This hub joins a robot's drive tyre to a wheel gearbox whose bearings carry the wheel.

Distances run outboard from the tread's middle plane.

- Tyre: polyurethane, 130 mm outside, 7 mm thick and 35 mm wide, moulded onto the hub.
- Gearbox: a 56 mm round nose ends at 14 mm. Its turning output has a 40 mm pilot and ends at 22 mm, with four M5 threads on a 31.5 mm circle.
- The gearbox's bracket lies at −20 mm.
- Outboard, a fixed bar lies at 24 mm for radii above 35 mm, and a cover at 30 mm.
- The tread must run over the gearbox's nose.
- Loads: 150 N steady, 500 N in shocks, 4 N m of torque.
- The wheel must come off from outside, once the cover is off and the bar is unscrewed.

Yearly need: 2,000.

The tread has to sit over the gearbox's nose while the fixing lies beyond it, so the hub is a deep dish. It is round throughout, and I turn it from a sawn disc of 6061-T6. The rim and the pilot seat are cut in one chucking, so the tread runs true.

The rim is 116 mm outside and 4 mm thick, knurled to key the tyre. It starts at −17.5 mm, 2.5 mm clear of the bracket. A 4.5 mm web closes it, with its inner face at 16 mm, 2 mm past the nose.

The 40 mm seat is 6 mm deep and takes the radial load, so the four M5 screws only clamp. Their heads are countersunk into a boss that ends at 27 mm, inside the cover. Further out the web ends at 20.5 mm, which clears the fixed bar by 3.5 mm. Six 16 mm holes in the web save about 15 g.

The part in CadQuery (millimetres):

```python
"""Wheel hub."""

import math
import cadquery as cq

WHEEL_D, WHEEL_W, TRACK, TREAD = 130, 35, 340, 7
AXLE_Z = WHEEL_D / 2
OUTPUT_D = 40
OUTPUT_L = 50
OUTPUT_PCD = 31.5
BRACKET_Y = 125
BRACKET_T = 25
WEB_T = 8
SLOT_DEPTH = BRACKET_T - WEB_T
GEARBOX_Y = BRACKET_Y + SLOT_DEPTH
HUB_R, RIM_T, HUB_HOLE, HUB_HOLE_R, HUB_BOSS_R = AXLE_Z - TREAD, 4, 16, 42, 24
HUB_SEAT = GEARBOX_Y + OUTPUT_L - TRACK / 2  # the hub is dished over the gearbox, so that the tread runs over its bearings
HUB_DISH, HUB_BACK, HUB_FACE = HUB_SEAT - 6, HUB_SEAT - 1.5, HUB_SEAT + 5
CLEAR = {3: 3.4, 4: 4.5, 5: 5.5, 6: 6.6}
SUNK_HEAD = 2.24  # an ISO 10642 head, in screw diameters
LEAD_IN = 0.5


def polar(r, angle):
    return r * math.cos(math.radians(angle)), r * math.sin(math.radians(angle))


OUTPUT_HOLES = [polar(OUTPUT_PCD / 2, a) for a in (45, 135, 225, 315)]


def turned(*points):
    """A half section of (radius, z) points, revolved about Z."""
    return cq.Workplane("XZ").polyline(points).close().revolve(360, (0, 0), (0, 1))


HUB_HOLES = [polar(HUB_HOLE_R, a) for a in range(30, 360, 60)]

# The rim is knurled to key the tyre; it is drawn plain
half, inside, r, eye, c = WHEEL_W / 2, HUB_R - RIM_T, OUTPUT_D / 2, HUB_HOLE / 2, LEAD_IN
hub = turned((eye, HUB_SEAT), (r, HUB_SEAT), (r, HUB_DISH + c), (r + c, HUB_DISH), (inside, HUB_DISH), (inside, -half), (HUB_R, -half), (HUB_R, HUB_BACK),
             (HUB_BOSS_R + HUB_FACE - HUB_BACK, HUB_BACK), (HUB_BOSS_R, HUB_FACE), (eye, HUB_FACE))
hub = (
    hub.edges("%CIRCLE")
    .filter(lambda e: abs(e.radius() - inside) < 0.01 and e.Center().z > 0)
    .fillet(0.8)
)
hub = (
    hub.copyWorkplane(cq.Workplane("XY", origin=(0, 0, HUB_FACE)))
    .pushPoints(HUB_HOLES)
    .hole(HUB_HOLE)
    .pushPoints(OUTPUT_HOLES)  # for ISO 10642 heads
    .cskHole(CLEAR[5], SUNK_HEAD * 5, 90)
)

result = hub
```
